This piece closes the water tank of a small robot car, which tilts, bumps into walls and is carried about. Datum: centre of the tank's rim, mm.
- Rim: inside 71.8 × 48.8 with 9.4 corners, outside 74.9 × 51.9. The walls narrow downward by 1°.
- A 12 mm hose rises through it at (7, −7). It is already on the pump when this piece goes on.
- Two 1.5 mm pump leads pass at (−24, 0), 3 apart along y.
- A 16 mm filler plug sits at (22, 8); its barb catches 5 below the top face. A 1.6 mm hole in the plug vents the tank, so this piece needs no vent.
- A 12 mm strap presses on it at x = −11. The strap's runs are 54 apart along y.
- No splashes, with no loose seals to lose.
- Mould without slides. 1,000 a year.

Four joints have to seal: rim, hose, leads and plug. Making the whole lid soft, in moulded TPE, lets it be its own gasket at each of them.

A rim 5 mm deep goes into the tank. It carries a ring 0.25 mm proud, which presses about 0.35 mm into each wall. The ring is an undercut, but soft enough to strip off the mould without slides. The 2 mm top plate overlaps the tank's edge by 1 mm and, at 53.9 mm, stays inside the strap.

The hose hole is 11.4 to 11.6 mm for a 12 mm hose, so the lid slides down the hose and still grips it. Each lead has a 1.3 mm hole for a 1.5 mm wire, 4 mm long thanks to a pad below.

Collars reach 3 mm under the plate round hose and filler. With the plate that makes the 5 mm behind which the plug's barb catches.

The model, in FreeCAD:

```python
"""Tank lid. Soft, so that it seals in the tank, on the hose and on the pump's leads. The origin is on the tank's rim."""

import FreeCAD as App
import Part
from FreeCAD import Vector
from math import radians, tan

TANK_W, TANK_L, TANK_H, TANK_R, TANK_WALL, TANK_Y = 73, 50, 54, 10, 1.5, 49
LID_T, LID_RIM, LID_RING, FILLER_D, FILLER_AT = 2, 5, 0.25, 16, (22, 8)
PUMP_LEAD_AT, PUMP_LEAD_D, PUMP_LEAD_PITCH = (-24, 0), 1.5, 3
HOSE_D = 12
HOSE_X = 7
HOSE_Y = 42
DRAFT, ROOT_R = 1, 0.6  # mouldings


def post(d, z0, z1, at=(0, 0)):
    return Part.makeCylinder(d / 2, z1 - z0, Vector(*at, z0))


def cone(d0, d1, z0, z1, at=(0, 0)):
    return Part.makeCone(d0 / 2, d1 / 2, z1 - z0, Vector(*at, z0))


def lean(height):
    """What a moulded wall gains over this height."""
    return height * tan(radians(DRAFT))


def rounded(w, l, r, z=0, at=(0, 0)):
    x, y = w / 2 - r, l / 2 - r
    corners = [(x, y, 0), (-x, y, 90), (-x, -y, 180), (x, -y, 270)]
    arcs = [Part.makeCircle(r, Vector(at[0] + cx, at[1] + cy, z), Vector(0, 0, 1), a, a + 90) for cx, cy, a in corners]
    edges = []
    for arc, following in zip(arcs, arcs[1:] + arcs[:1]):
        edges += [arc, Part.makeLine(arc.Vertexes[-1].Point, following.Vertexes[0].Point)]
    return Part.Wire(edges)


def outline(out, z=0):
    return rounded(TANK_W + 2 * out, TANK_L + 2 * out, TANK_R + out, z)


grown, inner = lean(TANK_H), lean(TANK_H - TANK_WALL) - TANK_WALL + 0.1
hose = (HOSE_X, HOSE_Y - TANK_Y)

sections = ((-0.5, -LID_RIM), (LID_RING - 0.05, -3.4), (LID_RING - 0.05, -2.8), (-0.05, -2.2), (0, 0))
rim = Part.makeLoft([outline(inner + out, z) for out, z in sections], True, True)  # rim with its sealing ring
cavity = Part.makeLoft([outline(inner - 1.5 + lean(LID_RIM), -LID_RIM), outline(inner - 1.5)], True, True)
plate = Part.Face(outline(grown + 1)).extrude(Vector(0, 0, LID_T))

bosses, holes = [], []
for d, at in ((HOSE_D - 0.6, hose), (FILLER_D, FILLER_AT)):
    bosses.append(cone(d + 2.8, d + 3, -3, 0, at))
    holes.append(cone(d, d + 2 * lean(3 + LID_T), -3, LID_T, at))

w, l, r, slope = 4, PUMP_LEAD_PITCH + 4, 1.9, lean(2)
plug = Part.makeLoft([
    rounded(w - 2 * slope, l - 2 * slope, r - slope, -2, PUMP_LEAD_AT),
    rounded(w, l, r, 0, PUMP_LEAD_AT),
], True, True)

lid = plate.multiFuse([rim.cut(cavity), plug] + bosses).removeSplitter()
for hole in holes:
    lid = lid.cut(hole)

underside = max([f for f in lid.Faces if abs(f.CenterOfMass.z) < 0.1], key=lambda f: f.Area)
lid = lid.makeFillet(ROOT_R, underside.Edges)
top = max(lid.Faces, key=lambda f: f.CenterOfMass.z)
lid = lid.makeFillet(ROOT_R, top.OuterWire.Edges)

for side in (-1, 1):  # the pump's leads are drawn through before their plug is clipped on
    at = (PUMP_LEAD_AT[0], PUMP_LEAD_AT[1] + side * PUMP_LEAD_PITCH / 2)
    lid = lid.cut(post(PUMP_LEAD_D - 0.2, -2, LID_T, at))

result = lid
Part.show(result)
```
